A hydraulic actuator hangs in its support by two studs, one on each side. We need the thrust piece that sits on each stud, between the actuator's flat side face and the end face of the support's bearing.

Measure from the stud's axis and the side face. The stud is ground to 7.91 mm, with a 0.5 mm root radius where it meets the face. The bearing's end face is 1.0 mm out from the side face. The side face ends 9 mm ahead of the axis, and is only 11.3 mm high, centred on the axis.

The actuator swings 5° each way against this piece. The stud carries the main force; this piece sees only light side thrust from the control tubes. It works on a cabin roof, in damp and oil, from -54 to +82 °C, and must slip on by hand. We need 600 a year, two per actuator.

The gap limits the thickness to 1 mm. A piece of the full 1 mm would leave no play, so it could bind as the actuator swings. The thickness is therefore 0.90 to 0.95 mm, which leaves 0.05 to 0.10 mm of play at each stud. The model has the middle size, 0.925 mm. The piece is a plain ring turned from 303 stainless bar, which stands the damp without a coating that would wear off as the actuator swings. It is reamed, parted off and ground on its back.

The bore is 8 mm, 0.09 over the stud, so it slips on. One edge of the bore has a 0.5 mm chamfer. At the face this opens the bore to 9 mm, which clears the root radius at 8.91 mm across. The chamfered side must therefore face the actuator.

The outside is 17 mm. Its 8.5 mm radius stays 0.5 mm inside the side face's front edge. Above and below, the ring overhangs the 11.3 mm high face by about 2.8 mm, which is acceptable under light side thrust.

The model, in build123d:

```python
"""Trunnion washer.

Z runs along the stud's axis, towards the actuator: z = 0 is the bearing's side, and the chamfered top lies on the actuator's side face.
"""

from build123d import *

EDGE = 0.5  # lead-in chamfers
STUD_WASHER_BORE, STUD_WASHER_D, STUD_WASHER_T = 8, 17, 0.925  # thrust washers against the bearings of the airframe; ground to 0.90 to 0.95, for play in the gap of 1


def half_section(points, plane=Plane.XZ):
    """Half the section of a round piece, from (diameter, length) points."""
    with BuildSketch(plane) as section:
        Polygon(*[(d / 2, z) for d, z in points], align=None)
    return section.sketch


def ring_section(inner, outer, start, end, plane=Plane.XZ):
    return half_section([(inner, start), (outer, start), (outer, end), (inner, end)], plane)


with BuildPart() as washer:
    revolve(ring_section(STUD_WASHER_BORE, STUD_WASHER_D, 0, STUD_WASHER_T), Axis.Z)
    chamfer(washer.edges().group_by(Axis.Z)[-1].sort_by(SortBy.LENGTH)[0], EDGE)  # clears the stud's root

result = washer.part
```
